Two plastic jaws grip the hoses and cable of a crawler's tether so that a 2.8 kN pull never reaches the fittings. This part lies under the head of the single M10 bolt that closes them. From the bolt's axis the jaws reach 58 mm to one side and 46 mm to the other; they measure 20 mm along the hoses. The two hoses lie 23 mm either side of the bolt and take nearly all the clamping force, 3.5 kN if friction is 0.4 on both faces. A steel guard with 105 mm between its walls surrounds the jaws. The clamp is opened in the field and works in silty water. Fifty a year.

Without a cover the bolt's head would sink into the plastic and the jaw would bow away from the hoses. I use a flat plate of stainless 304, 104 mm wide like the jaws, with half a millimetre to the guard on each side. The 11 mm hole sits 6 mm off the middle, where the bolt passes between the hoses.

The hole is the weak section. Each hose pushes with 1.75 kN at 23 mm, and the bolt's head holds at about 4 mm, so the moment is near 33 N m. I make the plate 40 mm along the hoses, twice the jaws, which leaves 29 mm of metal beside the hole. At 6 mm thick that gives 33,000 / (29 × 6² / 6) = 190 MPa, just under 304's 210 before the jaw helps. A 20 mm plate would leave 9 mm and yield. It is one laser cut.

The model, in CadQuery:

```python
"""Clamp cover."""

import cadquery as cq

CLEAR = {3: 3.4, 4: 4.5, 5: 5.5, 6: 6.6, 8: 9, 10: 11, 12: 13.5, 16: 17.5}  # ISO 273 medium
GUARD_X = -6
CLAMP_L = 40
CLAMP_COVER_T = 6
CLAMP_JAW = (104, 20, 20)

result = (
    cq.Workplane("XY")
    .center(GUARD_X, 0)
    .rect(CLAMP_JAW[0], CLAMP_L)
    .extrude(CLAMP_COVER_T)
    .cut(cq.Workplane("XY").circle(CLEAR[10] / 2).extrude(CLAMP_COVER_T))
)
```
